A welding torch hangs from a flat arm that swings by hand 45 degrees either way about an 18 mm pivot, which stands 14 mm proud of its base. A clamping lever presses a 36 mm washer on the arm at the pivot; a second M8 clamping screw is fixed in the base, 38 mm above the pivot. The torch bar's top face is 165 mm below the pivot and takes two M8 screws from below, 28 mm apart in the arm's plane. If the torch lands on the work, 600 N pushes up, 95 mm in front of the arm's middle plane. Yearly need: 12.

The arm is 15 mm thick, 1 mm more than the pivot's height, so the washer clamps the arm and not the pivot. In 6061-T6 it adds little weight to the head.

A disc of 50 mm radius surrounds the pivot, and a 50 mm wide tail runs down to the torch bar, with 20 mm fillets where they meet. An arc slot, 8.4 mm wide at 38 mm radius, spans 45 degrees each side. The M8 screw clamps in it and stops the swing at its ends.

A landing torch bends the tail with 600 N × 95 mm = 57 Nm. At the tapped holes that is about 31 MPa, far below yield. The two M8 threads go 23 mm into the end face, since aluminium needs a long thread.

A laser cuts the blank. The pivot bore and the slot are then milled in one set-up, so they stay concentric.

The part in FreeCAD (millimetres):

```python
"""Tilt arm."""

import math

import FreeCAD as App
import Part
from FreeCAD import Vector

TILT, TILT_R, TILT_SCREW_R, TILT_SLOT, TILT_ARM = 45, 50, 38, 8.4, (50, 165, 15)
PIVOT_D = 18
BAR_SCREW_Y = 14
PITCH = {3: 0.5, 4: 0.7, 5: 0.8, 6: 1, 8: 1.25, 10: 1.5, 12: 1.75, 16: 2}
BACK = Vector(0, 1, 0)
NECK_R = 20


def polar(r, angle):
    a = math.radians(angle)
    return Vector(r * math.cos(a), r * math.sin(a), 0)


def line(a, b):
    return Part.LineSegment(a, b).toShape()


def arc(a, b, c):
    return Part.Arc(a, b, c).toShape()


def plate(edges, thickness):
    return Part.Face(Part.Wire(edges)).extrude(Vector(0, 0, thickness))


def rod(d, start, way, length):
    return Part.makeCylinder(d / 2, length, start, way)


def blind_thread(shape, d, mouth, way, depth):
    shape = shape.cut(rod(d, mouth, way, depth))
    return shape.cut(rod(d - PITCH[d], mouth, way, depth + 3 * PITCH[d]))


def outline(width, length):
    """Round head and straight arm, with fillets where they meet."""
    cx = width / 2 + NECK_R
    cy = -math.sqrt((TILT_R + NECK_R) ** 2 - cx ** 2)
    centre = Vector(cx, cy, 0)
    to_head = math.degrees(math.atan2(-cy, -cx))
    right = [
        Vector(width / 2, -length, 0),
        Vector(width / 2, cy, 0),
        centre + polar(NECK_R, (180 + to_head) / 2),
        centre + polar(NECK_R, to_head),
    ]
    left = [Vector(-p.x, p.y, 0) for p in right]
    return [
        line(left[0], right[0]),
        line(right[0], right[1]),
        arc(right[1], right[2], right[3]),
        arc(right[3], Vector(0, TILT_R, 0), left[3]),
        arc(left[3], left[2], left[1]),
        line(left[1], left[0]),
    ]


def swing_slot():
    r = TILT_SLOT / 2
    inner, outer = TILT_SCREW_R - r, TILT_SCREW_R + r
    a, b = 90 - TILT, 90 + TILT
    return [
        arc(polar(outer, a), polar(outer, 90), polar(outer, b)),
        arc(polar(outer, b), polar(TILT_SCREW_R, b) + polar(r, b + 90), polar(inner, b)),
        arc(polar(inner, b), polar(inner, 90), polar(inner, a)),
        arc(polar(inner, a), polar(TILT_SCREW_R, a) + polar(r, a - 90), polar(outer, a)),
    ]


width, length, t = TILT_ARM
arm = plate(outline(width, length), t)
arm = arm.cut(plate(swing_slot(), t))
arm = arm.cut(Part.makeCylinder(PIVOT_D / 2, t))
for x in (-BAR_SCREW_Y, BAR_SCREW_Y):
    arm = blind_thread(arm, 8, Vector(x, -length, t / 2), BACK, 23)

result = arm
Part.show(result)
```
